Greased housing behind a fan motor for the gears that sweep the head. Datum: centre of the motor's rear face; x sideways, y rearward, z up, mm.

- Motor: 22 spigot, 3 long; M4 threads at x ±11.5, z 21 and −26.5. An 8 mm worm shaft runs to y 39.
- Worm wheel, 37.6 across, at x 21.2, y 24; its 15.4 hub rests at z −7. The spindle through it has a 10 mm pinion (z −18.7 to −8.7) and a 6 mm journal to z −30, and lifts 7.
- Crank at x 0, y 35.2: 11 mm shaft, slightly tapered, its arm's top at z −57. Its gear, 41.2 across, sits at z −15. A link loads the crank at z −64: 64 N in the sweep, 740 N nearly fore and aft if the head is shoved.
- Lid at z 6.5: 3.5 mm screws at (−28, 12) and (38, 50).
- Rear cover: inside radius 52, end at y 68, one screw at z −4; slot below for the crank.
- 100,000 a year.

The link's pull, far below the gears, shapes this part. The crank gets a bearing 41.5 mm long that ends 7.5 mm above the link's line of pull, so the overhang is short. A rib 24 mm deep braces its tube to the motor flange. Below the rib, a shove bends the tube with 740 × 18 = 13 N m, about 44 MPa.

Glass-filled nylon is stiff enough for this and moulds in one piece with 2.4 mm walls. Slides form the flange's face and the rear boss. The bearing bores are drafted, the crank's to suit its shaft.

A 3 mm flange with a 22.2 mm hole centres on the motor's spigot, which sets the worm's distance from the wheel.

The worm wheel rests on a C-shaped stand at z −7. Its open side faces the crank gear, so the pinion inside can mesh. The spindle's bearing reaches z −26.5, so 3.5 mm of journal stays in it when lifted.

The part in FreeCAD (millimetres):

```python
"""Gear case."""

from math import acos, degrees, radians, sin, tan
import FreeCAD as App
import Part
from FreeCAD import Vector

WALL, PLAY = 2.4, 0.2  # moulded walls; running fits, on the diameter
BOSS = 7.5
PILOT = 2.7
M4_CLEAR = 4.5
MOTOR_REAR = -36
SPIGOT_D = 22
GEARBOX_SCREWS = [(x, z) for z in (21, -26.5) for x in (-11.5, 11.5)]
SHAFT_D = 8
REAR_TO = -106.4
MODULE = 0.8
WHEEL_TEETH = 45
PINION_TEETH = 10
GEAR_TEETH = 50
WORM_R = SHAFT_D / 2 - MODULE
WHEEL_AT = (WORM_R + MODULE * WHEEL_TEETH / 2, 24)
MESH = degrees(acos(-WHEEL_AT[0] / (MODULE * (PINION_TEETH + GEAR_TEETH) / 2)))
CRANK_AT = (0, WHEEL_AT[1] - WHEEL_AT[0] * tan(radians(MESH)))
CASE_PLAN, CASE_FLOOR, CASE_TOP, CASE_FLANGE = [(-23, 3), (42, 3), (42, 36), (26, 58), (-23, 58)], -19.5, 6.5, 3
LID_SCREWS, TAIL_Z = [(-28, 12), (38, 50)], -4
WHEEL_HUB_Z = -7
GEAR_Z = -15
SHANK_D = 10
JOURNAL_D = 6
CRANK_D = 11
ARM_Z = -62
ARM_T = 5
BEARING_Z = ARM_Z + ARM_T + 0.5


def inset(z0, z1, draft):
    """How far a drafted wall leans in between two heights."""
    return abs(z1 - z0) * tan(radians(draft))


def post(points, d, z0, z1, draft):
    """A round boss, pin or hole, d across at z0, that narrows by the draft toward z1."""
    r0, r1 = d / 2, d / 2 - inset(z0, z1, draft)
    return Part.makeCompound([
        Part.makeCone(r0, r1, abs(z1 - z0), Vector(x, y, z0), Vector(0, 0, z1 - z0))
        for x, y in points
    ])


def block(width, depth, z0, z1, draft):
    """A block about the Z axis, full size at z0, that narrows by the draft toward z1."""
    sections = []
    for z, lean in ((z0, 0), (z1, inset(z0, z1, draft))):
        x, y = width / 2 - lean, depth / 2 - lean
        corners = [Vector(-x, -y, z), Vector(x, -y, z), Vector(x, y, z), Vector(-x, y, z)]
        sections.append(Part.makePolygon(corners + corners[:1]))
    return Part.makeLoft(sections, True, True)


def case_plan(z, grow):
    corners = [Vector(x, y, z) for x, y in CASE_PLAN]
    arcs = []
    for i, corner in enumerate(corners):
        radius = 14 if corner.y > CASE_FLANGE + 1 else 5
        back = (corners[i - 1] - corner).normalize()
        ahead = (corners[(i + 1) % len(corners)] - corner).normalize()
        inward = (back + ahead).normalize()
        centre = corner + inward * (radius / sin(back.getAngle(ahead) / 2))
        r = radius + grow
        arcs.append(Part.Arc(
            centre + Vector(-back.y, back.x, 0) * r,
            centre - inward * r,
            centre + Vector(ahead.y, -ahead.x, 0) * r,
        ))
    edges = []
    for arc, following in zip(arcs, arcs[1:] + arcs[:1]):
        edges.append(arc.toShape())
        edges.append(Part.LineSegment(arc.EndPoint, following.StartPoint).toShape())
    return Part.Wire(edges)


def case_body(z0, z1, grow, draft):
    sections = [case_plan(z0, grow), case_plan(z1, grow - inset(z0, z1, draft))]
    return Part.makeLoft(sections, True, True)


bottom, tail = CASE_FLOOR - WALL, MOTOR_REAR - REAR_TO - WALL

# it centres on the motor's spigot
flange = block(36, 2 * CASE_FLANGE, CASE_TOP, CASE_TOP + 20, 0.6)
flange = flange.fuse(block(36, 2 * CASE_FLANGE, CASE_TOP, CASE_TOP - 40, 0.6)).removeSplitter()
flange_ends = [
    e for e in flange.Edges
    if e.BoundBox.YLength > CASE_FLANGE and abs(e.CenterOfMass.z - CASE_TOP) > 1
]
flange = flange.makeFillet(5, flange_ends)

# a rib braces the crank's bearing against the link's push
rib = block(WALL + 0.2, 2 * CRANK_AT[1], bottom, bottom - 24, 0.6)

case = case_body(CASE_TOP, bottom, WALL, 0.7).fuse(flange).fuse(rib)
case = case.common(Part.makeBox(200, 100, 200, Vector(-100, 0, -100)))

case = case.fuse(post(LID_SCREWS, BOSS + 0.4, CASE_TOP, CASE_TOP - 11, 1))
case = case.cut(post(LID_SCREWS, PILOT + 0.1, CASE_TOP, CASE_TOP - 11, 0.6))

# the rear cover screws on here
tail_boss = post([(0, 0)], BOSS + 0.4, CASE_PLAN[-1][1] + 1, tail, 1)
tail_boss = tail_boss.rotated(Vector(0, 0, 0), Vector(1, 0, 0), -90).translated(Vector(0, 0, TAIL_Z))
tail_pilot = Part.makeCylinder(PILOT / 2, 8.2, Vector(0, tail, TAIL_Z), Vector(0, -1, 0))
case = case.fuse(tail_boss).cut(tail_pilot)

case = case.cut(case_body(CASE_TOP, CASE_FLOOR, 0, 0.7))

# carries the worm wheel, open toward the crank gear
outer_r, inner_r = SHANK_D / 2 + 2.8, SHANK_D / 2 + 0.3
carrier_h = WHEEL_HUB_Z - CASE_FLOOR
opening = Part.Face(Part.makePolygon([
    Vector(1, -10, 0),
    Vector(10, -10, 0),
    Vector(10, -10, carrier_h),
    Vector(1 - inset(0, carrier_h, 0.7), -10, carrier_h),
    Vector(1, -10, 0),
])).extrude(Vector(0, 20, 0))
carrier = post([(0, 0)], 2 * outer_r, 0, carrier_h, 0.7)
carrier = carrier.cut(post([(0, 0)], 2 * inner_r, 0, carrier_h, -0.7)).cut(opening)
carrier = carrier.rotated(Vector(0, 0, 0), Vector(0, 0, 1), MESH)
case = case.fuse(carrier.translated(Vector(*WHEEL_AT, CASE_FLOOR)))

case = case.fuse(post([WHEEL_AT], JOURNAL_D + 5, bottom, bottom - 4.6, 1))
case = case.cut(post([WHEEL_AT], JOURNAL_D + PLAY, CASE_FLOOR, bottom - 5, 0.55))

case = case.fuse(post([CRANK_AT], CRANK_D + 4.4, CASE_FLOOR, GEAR_Z, 1))
case = case.fuse(post([CRANK_AT], CRANK_D + 5.4, bottom, BEARING_Z, 0.6))
case = case.cut(post([CRANK_AT], CRANK_D + PLAY, BEARING_Z, GEAR_Z, 0.55))

motor_holes = [Part.makeCylinder(SPIGOT_D / 2 + PLAY / 2, CASE_FLANGE + 1, Vector(0, 0, 0), Vector(0, 1, 0))]
for x, z in GEARBOX_SCREWS:
    motor_holes.append(Part.makeCylinder(M4_CLEAR / 2, CASE_FLANGE + 1, Vector(x, 0, z), Vector(0, 1, 0)))
case = case.cut(Part.makeCompound(motor_holes))

result = case.removeSplitter()
Part.show(result)
```
